Inside a therapy glove, something has to spread the pull of the stitches that hold a small plastic bracket to the outside of the cloth. The wearer's skin lies directly on it.

- The bracket is sewn through four holes, at 7.4 mm either way along the digit and 4.5 mm either way across it, measured from the patch's middle.
- The cloth is 2 mm neoprene. Its inner face curves across the digit at about 35 mm radius and is straight along it.
- The bracket is pushed along the cloth with up to 25 N, about 10 mm above the cloth's outer face, so it tries to tip.
- The next patch can lie with its middle 25 mm to the side; the two must not overlap.
- It bends with the cloth for the life of the glove, against bare skin.
- 25,000 a year.

Tipping is what loads the stitches: 25 N x 10 mm over the 14.8 mm between the two rows of holes lifts one row with about 17 N. Neoprene alone would let the thread cut in, so I back it with nylon tricot, 0.5 mm thick and coated with TPU. It doesn't fray, so it needs no hem that the skin would feel, and its brushed face goes inward.

The patch is 30 mm long and 24 mm wide. That leaves nearly 7 mm beyond the edge of every hole, and 1 mm to a neighbour at 25 mm. The corners have a 2 mm radius so that they don't lift or scratch.

The cloth curves one way only, so a flat blank bends to the 35 mm radius without any forming. A steel-rule die cuts it in one stroke.

The part in CadQuery (millimetres):

```python
"""Backing patch. With the middle of the face that lies on the cloth at the origin."""

import math
import cadquery as cq

BACKING_T, BACKING_R = 0.5, 2

length, width, across = 30, 24, 35
half = width / 2 / (across - BACKING_T / 2)
inner = across - BACKING_T

section = (
    cq.Workplane("YZ", origin=(0, 0, -across))
    .moveTo(-across * math.sin(half), across * math.cos(half))
    .threePointArc((0, across), (across * math.sin(half), across * math.cos(half)))
    .lineTo(inner * math.sin(half), inner * math.cos(half))
    .threePointArc((0, inner), (-inner * math.sin(half), inner * math.cos(half)))
    .close()
)
outline = (
    cq.Workplane("XY")
    .box(length, 2 * across * math.sin(half) + 0.2, 2 * across)
    .edges("|Z")
    .fillet(BACKING_R)
)
backing = section.extrude((length + 1) / 2, both=True).intersect(outline)

result = backing
```
